The light, fixed body of a 58 mm shaft encoder carries its other parts in wet surroundings; 20,000 are needed yearly. From its front face it takes a 32x5 mm shaft seal, 30 mm bearings from 8.5 to 25.5 mm behind a DIN 472 circlip, two M3-screwed lugs 26.3 mm off axis (90° and 270°, at 3 mm), and from 14.5 mm a cover of 55 mm bore with a 52x1.5 mm O-ring, staked at 17.5 mm (18°, 138°, 258°), whose 2.6 mm key at radius 25.5 mm, 295°, ends at 26.5 mm. Behind the bearings a 26 mm hub (from 27 mm) and a 42 mm disc (28.5–29.5 mm) turn between a wired TO-46 emitter, based at 21.8 mm, radius 18.75 mm, 0°, and a sensor under a 52.5 mm board at 30.8 mm (±0.02 mm from the bearings), on M2 posts at radius 23.5 mm (30°, 150°, 270°).

Low weight and many precise seats point to 6061-T6 aluminium, turned from bar and milled from both ends: about 50 cm³, or 135 g.

- Both bearings share one 30.02 mm bore, which keeps them in line and leaves 0.02 mm for retaining compound. They stop at a shoulder open to 27 mm.
- The 54.94 mm spigot has an O-ring groove 52.7 mm across, so the 1.5 mm cord is squeezed 23% in the cover's bore. The staking pockets lie in front of it, outside the seal.
- The rim, bored 43 mm, carries the board. The floor stays 1 mm clear of the disc.
- The emitter's pocket leaves a 1 mm wall to the bearing bore. A slot leads its wires out past the disc, and a wider bay clears the sensor.
- The lugs get flats, so they seat squarely. Their tapped holes end 2.8 mm short of the seal's seat.
- A 3 mm keyway takes the cover's key.

The part in CadQuery (millimetres):

```python
"""Flange."""

from math import cos, radians, sin
import cadquery as cq

BODY_D = 58
FLANGE_L = 14.5
EDGE = 0.3
POST_SCREW = 2
LUG_SCREW = 3
TAP_DRILL = {2: 1.6, 2.5: 2.05, 3: 2.5}
THREAD_RUN_OUT = 1
BEARING_D = 30
BEARING_W = 7
BOND_PLAY = 0.02  # the outer rings, the rear inner ring and the disc hub are held by retaining compound
FRONT_BEARING_Z = 8.5
SPACER_L = 3
REAR_BEARING_Z = FRONT_BEARING_Z + BEARING_W + SPACER_L
SHOULDER_Z, SHOULDER_D = REAR_BEARING_Z + BEARING_W, 27
BORE_GROOVE_D = 31.4
BORE_GROOVE_W = 1.3
FRONT_SEAL_D, FRONT_SEAL_W = 32, 5
COLLAR_W = 1.5
SPIGOT_D, SPIGOT_L, SPIGOT_PLAY = 55, 10, 0.06
ORING_Z = 21.5
ORING_GROOVE_D = 52.7
ORING_GROOVE_W = 2
FLOOR_Z, RIM_BORE, BOARD_D = 27.5, 43, 52.5
KEY_R, KEY_ANGLE, KEYWAY_W, KEYWAY_Z = 25.5, 295, 3, 26  # takes the housing's key, which sets its angle
FLAT_Y, FLAT_L, LUG_SCREW_Z = 26.3, 6, 3
LUG_THREAD_L = 6.5
STAKE_Z = 17.5
STAKE_ANGLES = range(18, 360, 120)
STAKE_CUTTER_D, STAKE_W, STAKE_DEPTH = 16, 1.2, 0.5  # pockets under the staking marks
POST_R = 23.5
POST_ANGLES = range(30, 360, 120)
POST_THREAD_L = 5.5
HUB_Z = SHOULDER_Z + COLLAR_W
HUB_FLANGE_T = 1.5
DISC_Z = HUB_Z + HUB_FLANGE_T
DISC_T = 1
TRACK_R, OPTICAL_GAP = 18.75, 0.4
SENSOR_H = 0.9
RIM_Z = DISC_Z + DISC_T + OPTICAL_GAP + SENSOR_H
SENSOR_BAY_R, SENSOR_BAY_D = 21, 8  # keeps the rim off the sensor and the wire pads
EMITTER_Z = 21.8
EMITTER_POCKET_D = 5.5
LEAD_PITCH = 2.54
TAB_R, TAB_ANGLE = 3, 45  # the can's index tab
WIRE_SLOT_R = 23
WIRE_SLOT_W = 3
WIRE_SLOT_Z = 19


def section(*points):
    """Half section through the axis, from (diameter, z) corners."""
    return cq.Workplane("XZ").polyline([(d / 2, z) for d, z in points]).close()


def polar(r, angle):
    return r * cos(radians(angle)), r * sin(radians(angle))


def make_ring(outside, bore, height, z):
    return cq.Workplane("XY", origin=(0, 0, z)).circle(outside / 2).circle(bore / 2).extrude(height)


def tapped_hole(places, d, depth):
    thread = places.circle(d / 2).extrude(-depth)
    drill = places.circle(TAP_DRILL[d] / 2).extrude(-(depth + THREAD_RUN_OUT))
    return thread.union(drill)


def radial_slot(r, angle, width, length, z):
    """Runs outward from a round end, whose centre lies at r."""
    return (
        cq.Workplane("XY", origin=(0, 0, z))
        .pushPoints([polar(r + length / 2, angle)])
        .slot2D(length + width, width, angle)
        .extrude(RIM_Z)
    )


def pocket(x, y, z, d):
    return cq.Workplane("XY", origin=(x, y, z)).circle(d / 2).extrude(RIM_Z)


def stake_pockets():
    return (
        cq.Workplane("XY", origin=(0, 0, STAKE_Z))
        .polarArray((SPIGOT_D + STAKE_CUTTER_D) / 2 - STAKE_DEPTH, STAKE_ANGLES[0], 360, 3)
        .circle(STAKE_CUTTER_D / 2)
        .extrude(STAKE_W / 2, both=True)
    )


def flange_outside():
    spigot, spigot_z = SPIGOT_D - SPIGOT_PLAY, FLANGE_L + SPIGOT_L
    return [(BODY_D - 2 * EDGE, 0), (BODY_D, EDGE), (BODY_D, FLANGE_L), (spigot, FLANGE_L), (spigot, spigot_z - 1),
            (spigot - 2 * EDGE, spigot_z), (BOARD_D, spigot_z), (BOARD_D, RIM_Z)]


def flange_bore():
    seat = BEARING_D + BOND_PLAY
    return [(FRONT_SEAL_D + 2 * EDGE, 0), (FRONT_SEAL_D, 1), (FRONT_SEAL_D, FRONT_SEAL_W), (seat + 2 * EDGE, FRONT_SEAL_W),
            (seat, FRONT_SEAL_W + EDGE), (seat, SHOULDER_Z), (SHOULDER_D, SHOULDER_Z)]


flange = section(
    *flange_outside(), (RIM_BORE, RIM_Z), (RIM_BORE, FLOOR_Z), (SHOULDER_D, FLOOR_Z), *flange_bore()[::-1]
).revolve(360, (0, 0, 0), (0, 1, 0))

# grooves of the O-ring and the circlip
flange = flange.cut(make_ring(BODY_D, ORING_GROOVE_D, ORING_GROOVE_W, ORING_Z - ORING_GROOVE_W / 2))
flange = flange.cut(
    cq.Workplane("XY", origin=(0, 0, FRONT_BEARING_Z)).circle(BORE_GROOVE_D / 2).extrude(-BORE_GROOVE_W)
)

# flats and screw holes for the coupling's lugs
flats = (
    cq.Workplane("XY")
    .pushPoints([(0, FLAT_Y + BODY_D / 2), (0, -FLAT_Y - BODY_D / 2)])
    .rect(BODY_D, BODY_D)
    .extrude(FLAT_L)
)
lug_hole = tapped_hole(cq.Workplane("XZ", origin=(0, -FLAT_Y, LUG_SCREW_Z)), LUG_SCREW, LUG_THREAD_L)
flange = flange.cut(flats).cut(lug_hole).cut(lug_hole.rotate((0, 0, 0), (0, 0, 1), 180))

# pockets that the housing is staked into
flange = flange.cut(stake_pockets())

# keyway for the housing
flange = flange.cut(radial_slot(KEY_R, KEY_ANGLE, KEYWAY_W, KEYWAY_W, KEYWAY_Z))

# bay for the sensor, emitter pocket with a notch for the tab, and the slot for the emitter's wires
tab_x, tab_y = polar(TAB_R, TAB_ANGLE)
wire_slot_start = TRACK_R - LEAD_PITCH / 2
flange = (
    flange.cut(pocket(SENSOR_BAY_R, 0, FLOOR_Z, SENSOR_BAY_D))
    .cut(pocket(TRACK_R, 0, EMITTER_Z, EMITTER_POCKET_D))
    .cut(pocket(TRACK_R + tab_x, tab_y, EMITTER_Z, WIRE_SLOT_W))
    .cut(radial_slot(wire_slot_start, 0, WIRE_SLOT_W, WIRE_SLOT_R - wire_slot_start, WIRE_SLOT_Z))
)

# holes for the board posts
posts = cq.Workplane("XY", origin=(0, 0, RIM_Z)).pushPoints([polar(POST_R, angle) for angle in POST_ANGLES])
flange = flange.cut(tapped_hole(posts, POST_SCREW, POST_THREAD_L))

result = flange
```
